- Closes the mouth of a stator slot, so that no wire can reach the rotor turning just inside.
- Datum: the stator's axis. Neighbouring teeth stand 30° apart.
- Slot mouth: 3 wide.
- Slot liner: its two lips cover the tooth tips beside the mouth. Each lip lies square to its own tooth, 42.55 from the axis, and is 4.3 wide. The liner is 176 long.
- Behind the wedge lie loose 0.8 strands at up to 300 V. Radial room is taken from the copper.
- Pushed in from the end after winding, then impregnated with resin and baked.
- Winding temperature to 130 °C.
- 12 per motor, 4800 a year.

The two lips lean 30° to each other, so a flat strip would touch them only along lines. This wedge is folded by 30° along its middle and lies flat on both. Each side laps its lip by 3.7 mm, and only the 3 mm mouth is left to bridge.

PET insulates, takes a fold and stands 130 °C. At 0.5 mm it is stiff enough to push in lengthwise and costs the coil little depth. The strip is die-cut, then folded with an inside radius of 0.5, equal to its thickness.

It is 176 long like the liner, so the mouth is closed over the liner's full length. The resin fixes it; it needs no notch or clip.

The model, in build123d:

```python
"""Slot wedge."""

import math
from build123d import *

STACK = 170
SLOTS = 12
TOOTH = 10.5
TOOTH_TIP = 42.3
YOKE = 53.5
SLOT_MOUTH = 3
LINER, LINER_CUFF = 0.25, 3
WEDGE, WEDGE_LAP = 0.5, 3.7  # closes the slot's mouth, and laps each lip of the liner so far


def tan(degrees):
    return math.tan(math.radians(degrees))


def slot_outline(inset=0):
    """Corners of half a stator slot beside the tooth on +x, from the mouth to the middle of the slot's back."""
    half = 180 / SLOTS
    tip, side, back = TOOTH_TIP + inset, TOOTH / 2 + inset, YOKE - inset
    return [(tip, tip * tan(half) - SLOT_MOUTH / 2 / math.cos(math.radians(half))), (tip, side), (back, side), (back, back * tan(half))]


def both_halves(corners):
    """Corners beside the tooth on +x, up to the slot's middle, and their mirror image, turned so that the slot lies on +x."""
    half = [Vector(*p).rotate(Axis.Z, -180 / SLOTS) for p in corners]
    return [(p.X, p.Y) for p in half] + [(p.X, -p.Y) for p in half[-2::-1]]


def wedge_face(inset):
    """A face of the slot wedge: from one lip of the liner, over the slot's middle, to the other."""
    tip, lip = slot_outline(inset)[0][0], slot_outline(LINER)[0][1]
    return both_halves([(tip, lip - WEDGE_LAP), (tip, tip * tan(180 / SLOTS))])


inside, outside = wedge_face(LINER), wedge_face(LINER + WEDGE)
with BuildPart() as wedge:
    with BuildSketch() as fold:
        Polygon(*outside, *inside[::-1], align=None)
        for corners, radius in ((inside, WEDGE), (outside, 2 * WEDGE)):
            fillet(fold.vertices().sort_by_distance((*corners[1], 0))[0], radius)
    extrude(amount=STACK + 2 * LINER_CUFF)

result = wedge.part
```
